One nozzle of a spraying drone hangs from a level tube between its legs. The piece between them is yours.

Taking the tube's axis as datum: the tube is aluminium, 16 mm in diameter, with open ends until the last step of assembly. The nozzle body is polypropylene and has a flat ear, 4 mm thick and 10 mm wide, lying in the upright plane through the tube's axis. Its 3.4 mm hole is 15 mm below the axis, and the ear reaches 4 mm above the hole. Below, it runs into the wider body, whose top is about 6 mm under the hole at its highest.

Nozzle, valve and hose end weigh about 0.1 kg. The user should be able to slide the nozzle along the tube and then fix it again with common hand tools, without the ear being crushed. It gets wet with spray, shakes with the rotors and is sometimes pulled by its hose. We need 1,500 a year.

One M3 screw can both grip the tube and carry the nozzle, so the shape is a slit collar with two lugs hanging down. It is moulded in unfilled PA6, which bends more readily than a glass-filled grade when the screw draws the lugs in.

The collar is 14 mm wide with a 2.5 mm wall, and slides on from the tube's open end. The lugs continue that wall down to 19.5 mm below the axis, with the screw hole at 15 mm.

The slit is 5 mm for a 4 mm ear. The collar closes on the tube before the lugs reach the ear. Further turns of the screw bend each lug in by up to 0.5 mm until the two hold the ear, which would otherwise swing on the screw. They don't crush it: even 1.5 kN, about the most that a stainless M3 screw is tightened to, spread over the 75 mm² or so where lugs and ear overlap, is about 20 MPa, and polypropylene yields at about 30 MPa. The screw's head would dent the PA6 lug before that, so the screw is turned only until the ear no longer swings. A self-locking nut keeps the screw from working loose as the rotors shake it.

The mould opens along the tube's axis, which forms bore and slit without a slide. The cross hole is drilled afterwards in a jig.

The part in build123d (millimetres):

```python
"""Nozzle hanger."""

from functools import cache
from math import radians, tan
from build123d import *

RIB_DRAFT = 0.6
M3_CLEAR = 3.4
BAR_D = 16
HANGER_W, HANGER_WALL, HANGER_DROP, NOZZLE_EAR = 14, 2.5, 15, 4
HANGER_SLIT = NOZZLE_EAR + 1  # the collar grips the bar before its lugs reach the ear
OUT = (1, 0, 0)
IN = (-1, 0, 0)
LEFT = (0, 1, 0)
ON_BASE = (Align.CENTER, Align.CENTER, Align.MIN)
CUT = Mode.SUBTRACT


def slope(angle):
    return tan(radians(angle))


def rod(at, way, d, length, draft=0, mode=Mode.ADD):
    """A round boss or hole, at one place or at each of a list; it narrows by its draft."""
    with Locations(*(Plane(origin=p, z_dir=way) for p in (at if isinstance(at, list) else [at]))):
        if draft:
            Cone(d / 2, d / 2 - length * slope(draft), length, align=ON_BASE, mode=mode)
        else:
            Cylinder(d / 2, length, align=ON_BASE, mode=mode)


def box_points(x0, x1, y0, y1):
    return [(x0, y0), (x1, y0), (x1, y1), (x0, y1)]


def slab(plane, points, depth, draft=0, r=0, both=False, mode=Mode.ADD):
    """An outline with corners of radius r, extruded from its plane; it narrows by its draft."""
    with BuildSketch(plane) as outline:
        Polygon(*points, align=None)
        if r:
            fillet(outline.vertices(), r)
    extrude(outline.sketch, abs(depth), dir=plane.z_dir * (1 if depth > 0 else -1), both=both, taper=draft, mode=mode)


@cache
def make_nozzle_hanger(drilled=True):
    with BuildPart() as hanger:
        for way in (OUT, IN):
            rod((0, 0, 0), way, BAR_D + 2 * HANGER_WALL, HANGER_W / 2, RIB_DRAFT)
        slab(Plane.YZ, box_points(-HANGER_SLIT / 2 - HANGER_WALL, HANGER_SLIT / 2 + HANGER_WALL, -HANGER_DROP - 4.5, 0), HANGER_W / 2, RIB_DRAFT, both=True)
        for way in (OUT, IN):
            rod((0, 0, 0), way, BAR_D, HANGER_W / 2, -0.5, CUT)
        slab(Plane.YZ, box_points(-HANGER_SLIT / 2, HANGER_SLIT / 2, -30, 0), HANGER_W / 2, -0.5, both=True, mode=CUT)
        if drilled:
            rod((0, -10, -HANGER_DROP), LEFT, M3_CLEAR, 20, mode=CUT)
    return hanger.part


result = make_nozzle_hanger()
```
